A drone's removable cover ends in a 1 mm thick rib that stops 3.3 mm above a flat deck, and a seal is needed there to keep light rain from an opening in the middle of the deck. From the deck's centre the rib's line has corners at (0,152), (±26,146), (±51,136), (±110,78), (±95,0), (±110,-78), (±54,-134) and (0,-139) mm, rounded in that order to radii of 3, 98, 18, 3, 222, 3, 23 and 228 mm; it passes between 5.7 mm screw heads that stand on the four diagonals at radii 120 and 140 mm, 9 mm either side. The cover is taken off for service and 400 drones are built a year, with one seal each.

The rib presses with a narrow edge, and the cover must close without being bent, so the seal must be soft. Closed-cell foam does that, where open-cell foam would soak up the rain and let it through, and a closed ring can be die cut from sheet in one stroke, without a joint where water could enter.

The sheet is 5 mm thick. The rib leaves 3.3 mm, so it sinks in by 1.7 mm, a third of the thickness, which takes up unevenness in rib and deck.

The ring is 6 mm wide. That leaves 2.5 mm on each side of the rib for misplacing, and still fits between the two rows of screw heads, which leave about 14 mm. The outer heads stand only 1.6 mm from the ring, so outward on the diagonals it may be misplaced by no more than that. It is glued to the deck, so it stays in place when the cover comes off.

The model, in CadQuery:

```python
"""Canopy gasket."""

import math
import cadquery as cq

PLAN = [(0, 175, 25), (33, 166.5, 120), (63.5, 155, 40), (133.5, 85, 16), (117, 0, 200), (133.5, -85, 16), (63.5, -155, 45), (0, -161, 250)]
RIB_INSET = 22
GASKET_W = 6
GASKET_T = 5


def plan(inset):
    """The body's outline, set in by inset."""
    ring = PLAN + [(-x, y, r) for x, y, r in PLAN[-2:0:-1]]
    arcs = []
    for before, (x, y, r), after in zip(ring[-1:] + ring, ring, ring[1:] + ring):
        a = cq.Vector(x - before[0], y - before[1]).normalized()
        b = cq.Vector(after[0] - x, after[1] - y).normalized()
        inward = cq.Vector(a.y + b.y, -a.x - b.x) * (1 / (1 + a.dot(b)))
        corner = cq.Vector(x, y) + inward * inset
        radius = max(r + math.copysign(inset, a.cross(b).z), 3)
        # the corner's rounding: where it starts, its middle and where it ends
        half = a.getAngle(b) / 2
        reach = radius * math.tan(half)
        middle = corner + (b - a).normalized() * (radius / math.cos(half) - radius)
        arcs.append((corner - a * reach, middle, corner + b * reach))

    last = arcs[-1][2]
    outline = cq.Workplane("XY").moveTo(last.x, last.y)
    for start, middle, end in arcs:
        outline = outline.lineTo(start.x, start.y).threePointArc((middle.x, middle.y), (end.x, end.y))
    return outline.close()


gasket = (
    plan(RIB_INSET - GASKET_W / 2)
    .extrude(GASKET_T)
    .cut(plan(RIB_INSET + GASKET_W / 2).extrude(GASKET_T))
)

result = gasket
```
